At every end of a catapult's aluminium channel beams, a 6 mm plate is screwed to the outside of the 4 mm web, and this part receives the screws inside the channel. From the beam's end and mid-height, the M5 screws sit at 15 and 54 mm, 13 mm up and down, with a fifth at 54 mm on mid-height. They are 16 mm long, or 20 mm where a 3 mm clamp base lies under the head.

The channel is 42 mm high inside, and a carriage passes through it, so nothing may stand more than 12 mm off the web. At ten of the twelve ends, a 5 mm locating pin lies flush with the web's inner face, 8 mm from the beam's end. A clamp can pull 5.5 kN along the beam through two of the screws. The joint lives outdoors, and 600 parts are needed a year.

Five loose nuts would each need a spanner inside a 42 mm channel. One plate with five M5 threads holds itself against turning and is fitted in one move.

It is S235, 6 mm thick. That gives 1.2 diameters of steel thread, where the aluminium web alone offers 4 mm. The 16 mm screw ends flush with the plate's face and the 20 mm screw 1 mm proud, well inside the 12 mm limit.

The plate is 57 × 40 mm, so it has 1 mm of play above and below. It starts 6 mm from the beam's end and covers most of the locating pin, which therefore cannot drift into the track. A 21 × 24 mm window between the screws saves about 23 g. The outline is cut from sheet by laser, the holes are drilled and tapped, and zinc plating protects the steel.

The part in build123d (millimetres):

```python
"""Nut plate."""

from build123d import *

SUB = Mode.SUBTRACT
BOLT_U, BOLT_V = (15, 54), 13  # the five bolts at each end of a beam
END_HOLES = [(u, v) for u in BOLT_U for v in (-BOLT_V, BOLT_V)] + [(BOLT_U[1], 0)]
LEAF_L = 65
NUT_PLATE_T = 6


def discs(d, points, mode=SUB):
    with Locations(*points):
        Circle(d / 2, mode=mode)


def window(u, v, r=0, mode=SUB):
    with Locations((sum(u) / 2, sum(v) / 2)):
        size = abs(u[1] - u[0]), abs(v[1] - v[0])
        RectangleRounded(*size, r, mode=mode) if r else Rectangle(*size, mode=mode)


with BuildPart() as plate:
    with BuildSketch():
        window((6, LEAF_L - 2), (-20, 20), 3, Mode.ADD)
        window((24, 45), (-12, 12), 4)
        discs(5, END_HOLES)
    extrude(amount=NUT_PLATE_T)

result = plate.part
```
